A fixed shaft end, 19.9 mm square with rounded corners, lies in an open slot of an iron bracket, and this part clamps it there from above. The square's flat is 15 mm wide and stands 0.15 mm above the bracket's top face, which measures 58 x 23 mm. M8 threads lie 19 mm either side of the shaft's axis. The clamp should hold the drive's running torque of 60 N m without letting the square rock; the slot's walls take the higher torque at starting. It is hosed with water and must come off for service. The yearly number is 1,200.

A flat plate is enough, laser cut from 8 mm S235 and painted. Its outline of 58 x 23 mm covers the bracket's top face, and two 9 mm holes take the M8 screws.

A rocking square would bear on opposite edges of its two flats, so the clamp force times the flat's width must exceed the torque. With 4 kN a screw that is 8 kN × 15 mm = 120 N m, twice the 60 N m. Each screw pulls 11.5 mm outside the edge of the flat, so the plate bends there with 46 N m. Its section of 23 x 8 mm sees 188 MPa, under the 235 MPa yield.

That sets a limit on the screws. About 6 N m of tightening torque gives 4 kN, far less than an M8 could take, so they need thread-locking compound.

The model, in CadQuery:

```python
"""Keeper."""

import cadquery as cq

M8_CLEAR = 9
KEEPER_L = 58
KEEPER_W = 23
KEEPER_T = 8
KEEPER_PITCH = 38

keeper = (
    cq.Workplane("XY")
    .box(KEEPER_L, KEEPER_W, KEEPER_T, centered=(True, True, False))
    .edges("|Z")
    .fillet(2)
    .faces(">Z")
    .workplane(origin=(0, 0, KEEPER_T))
    .rarray(KEEPER_PITCH, 1, 2, 1)
    .hole(M8_CLEAR)
)

result = keeper
```
